- Front half-ring of a 3.5 kg floor robot. It takes knocks at 0.3 m/s and slides 4 mm astern to report them.
- Datum: robot's centre on the floor; x forward, z up.
- Guides: fixed pegs of 5 mm at (131.5, ±72), z 74.4 to 76.5, in channels 12.8 wide. Ledges at z 74.4 carry the ends, at x 2 to 4.6, out to y ±163.5.
- Top plate above: radius 163.5, underside at z 76.8.
- Stops at x 152, y ±40.3, z 21.5 to 28.5. Switch levers at x 156, y ±41, z 31 to 35.
- Springs press outward at radius 166, ±19°.
- A strip is screwed on from below at z 21: eight 2.2 mm tapping screws, radius 163.3, at ±14.3, 40, 68 and 85°.
- Three infrared panes, 1.2 thick and 19 high, centred at z 50: one 66 wide ahead, two 60 long in side view at x 68. Behind the side panes, infrared boards 24 wide look straight out at ±73°, radius 155.
- Outer radius up to 175.
- 100,000 a year.

The part must survive daily knocks and slide freely, so I mould it in ABS with a 3 mm wall and half a degree of draft.

Two flat arms, 12 mm wide and 2 thick, lie in the channels. Their slots let the pegs move 4.6 mm, so a straight knock ends on the stops at 4 mm and spares the pegs. Small tabs at the ends rest on the ledges, and the top rim passes 0.3 mm under the top plate.

The screw bosses do three jobs. All eight hold the strip, and the front pair also meets the stops and pushes the switch levers. Each is tied to the wall by a rib.

Each pane sits in a rebate 1.2 mm deep, with a 2 mm ledge all round for glue. The openings are cut straight along x or y, so three slides can draw them. The bosses at ±68° cross the side openings, but their middles lie 14 mm forward of the middle of the infrared boards' view, which leaves over 11 mm free on that side. Astern, the ledge at the opening's end leaves only 9 mm. So about 21 of a board's 24 mm look out, and its emitter and receiver must lie wholly within 9 mm of its middle. A low rib, 1.5 mm proud, touches furniture before the face does.

The model, in build123d:

```python
"""Bumper."""

import math
from build123d import *

WALL = 3
DRAFT = 0.5
SMALL_PILOT = 1.85
RIB_R = 171
RIM_R = 169.5
DECK = 76.5
PLATE_R = 163.5
BUMPER_FOOT, BUMPER_END, BUMPER_RIB_END, BUMPER_TRAVEL, BUMPER_SKEW = 21, -6, 14.5, 4, 0.6
STRIP_SCREW_R = 163.3
STRIP_ANGLES = (14.3, 40, 68, 85)
WINDOW_ANGLES, WINDOW_SIZE, WINDOW_Z = (0, 66, -66), (66, 19), 50
PEG, PEG_D, GUIDE_W = (131.5, 72), 5, 12  # the bumper's slotted arms ride on two pegs


def polar(r, angle, about=(0, 0)):
    return about[0] + r * math.cos(math.radians(angle)), about[1] + r * math.sin(math.radians(angle))


def bearing_of(a, b):
    return math.degrees(math.atan2(b[1] - a[1], b[0] - a[0]))


def both(*points):
    """The points, and their mirror images on the right side."""
    return [*points, *[(x, -y) for x, y in reversed(points)]]


STRIP_SCREWS = both(*[polar(STRIP_SCREW_R, a) for a in STRIP_ANGLES])


def rect(x0, x1, y0, y1, r=0):
    with BuildSketch() as s:
        with Locations(((x0 + x1) / 2, (y0 + y1) / 2)):
            RectangleRounded(abs(x1 - x0), abs(y1 - y0), r) if r else Rectangle(abs(x1 - x0), abs(y1 - y0))
    return s.sketch


def disc(d, *places):
    with BuildSketch() as s:
        with Locations(*(places or [(0, 0)])):
            Circle(d / 2)
    return s.sketch


def poly(*corners):
    """A polygon; a corner with a third number is rounded by it."""
    points = [c[:2] for c in corners]
    clockwise = sum(a[0] * b[1] - a[1] * b[0] for a, b in zip(points, points[1:] + points[:1])) < 0
    with BuildSketch() as s:
        Polygon(*(points[::-1] if clockwise else points), align=None)
        for x, y, r in (c for c in corners if len(c) == 3):
            fillet(s.vertices().sort_by_distance((x, y, 0))[0], r)
    return s.sketch


def link(a, ra, b, rb):
    """Two circles and the tangents between them."""
    way, spread = bearing_of(a, b), math.degrees(math.acos((ra - rb) / math.dist(a, b)))
    a1, a2, b1, b2 = polar(ra, way + spread, a), polar(ra, way - spread, a), polar(rb, way + spread, b), polar(rb, way - spread, b)
    with BuildSketch() as s:
        with BuildLine():
            ThreePointArc(a1, polar(ra, way + 180, a), a2)
            Line(a2, b2)
            ThreePointArc(b2, polar(rb, way, b), b1)
            Line(b1, a1)
        make_face()
    return s.sketch


def stadium(w, h, at=(0, 0)):
    r = min(w, h) / 2
    return link((at[0] - w / 2 + r, at[1] - h / 2 + r), r, (at[0] + w / 2 - r, at[1] + h / 2 - r), r)


def twin(outline):
    """An outline on the left, and its mirror image on the right."""
    with BuildSketch() as s:
        add(outline)
        mirror(about=Plane.XZ)
    return s.sketch


def turned(outline, *angles):
    return [Rot(0, 0, a) * outline for a in angles]


def drafted(outlines, start, end, lean=DRAFT, way="z"):
    """Outlines drawn out from start to end along an axis; they are true at start, and narrow by lean degrees."""
    plane, sign = {"z": (Plane.XY, 1), "x": (Plane.YZ, 1), "y": (Plane.XZ, -1)}[way]
    start, end, solids = sign * start, sign * end, []
    for face in (f for outline in (outlines if isinstance(outlines, list) else [outlines]) for f in outline.faces()):
        with BuildPart() as feature:
            extrude(Pos(0, 0, start) * face, abs(end - start), dir=(0, 0, end - start), clean=False)
            if lean:
                draft([f for f in feature.faces() if abs(f.normal_at().Z) < 0.5], Plane.XY.offset(start), lean if end > start else -lean)
        solids += [plane * solid for solid in feature.solids()]
    return solids


def pad(outlines, root, tip, lean=DRAFT, way="z"):
    add(drafted(outlines, root, tip, lean, way))


def pocket(outlines, mouth, floor, lean=DRAFT, way="z"):
    add(drafted(outlines, mouth, floor, lean, way), mode=Mode.SUBTRACT)


def trim(outline, start, end, lean=DRAFT, way="z"):
    add(drafted(outline, start, end, lean, way), mode=Mode.INTERSECT)


def spin(*profile, at=(0, 0), arc=360, mode=Mode.ADD):
    """A profile of (radius, height) revolved about an upright axis, evenly to both sides of +x."""
    revolve(Pos(*at) * Rot(0, 0, -arc / 2) * (Plane.XZ * poly(*profile)), Axis((*at, 0), (0, 0, 1)), arc, mode=mode)


def bumper_wall(grow):
    """The face of the bumper, grown outward."""
    return drafted(disc(2 * (RIM_R + grow)), BUMPER_FOOT, DECK + 1)[0]


def window_cutters(grow=0):
    """The three windows are drawn straight out by slides along +x, +y and -y."""
    length, high = WINDOW_SIZE
    half = math.degrees(length / 2 / RIM_R)
    x0, x1 = (polar(RIM_R, WINDOW_ANGLES[1] + way * half)[0] for way in (1, -1))
    side = stadium(x1 - x0 + 2 * grow, high + 2 * grow, ((x0 + x1) / 2, WINDOW_Z))
    return [drafted(stadium(length + 2 * grow, high + 2 * grow, (0, WINDOW_Z)), 125, 200, 0, "x")[0], *[drafted(side, way * 125, way * 200, 0, "y")[0] for way in (1, -1)]]


top = RIM_R - (DECK - BUMPER_FOOT) * math.tan(math.radians(DRAFT))
with BuildPart() as bumper:
    spin((RIM_R - WALL, BUMPER_FOOT), (RIM_R, BUMPER_FOOT), (top, DECK, 1.5), (PLATE_R + 0.8, DECK), (PLATE_R + 0.8, DECK - 2), (top - WALL, DECK - 2))
    trim(rect(BUMPER_END, 180, -180, 180), BUMPER_FOOT, 80, 0.7)
    spin((RIM_R - 1, BUMPER_FOOT), (RIB_R, BUMPER_FOOT), (RIB_R - 0.1, BUMPER_FOOT + 4.5, 1), (RIM_R - 1, BUMPER_FOOT + 7), arc=2 * math.degrees(math.acos(BUMPER_RIB_END / RIB_R)))
    # bosses of the strip's screws, ribs and slotted guide arms
    pad(turned(disc(5.4, (STRIP_SCREW_R, 0)) + rect(STRIP_SCREW_R, top - 1, -1.1, 1.1), *[way * a for a in STRIP_ANGLES for way in (1, -1)]), DECK - 0.5, BUMPER_FOOT)
    pad(twin(rect(PEG[0] - 5.5, 165, PEG[1] - GUIDE_W / 2, PEG[1] + GUIDE_W / 2, 3) & disc(2 * PLATE_R + 4)), DECK - 2, DECK, 0)
    pad(twin(rect(-1, 12, PLATE_R - 4, PLATE_R + 2)), DECK - 2, DECK, 0)
    pocket(twin(link((PEG[0] + 0.2, PEG[1]), PEG_D / 2 + 0.2, (PEG[0] + BUMPER_TRAVEL + BUMPER_SKEW - 0.2, PEG[1]), PEG_D / 2 + 0.2)), DECK - 3, DECK + 1, 0)
    pocket(disc(SMALL_PILOT, *STRIP_SCREWS), BUMPER_FOOT, BUMPER_FOOT + 7)
    add([cutter - bumper_wall(-1.2) for cutter in window_cutters(0.1)], mode=Mode.SUBTRACT)
    add([cutter - bumper_wall(-WALL - 0.5) for cutter in window_cutters(-2)], mode=Mode.SUBTRACT)

result = bumper.part
```
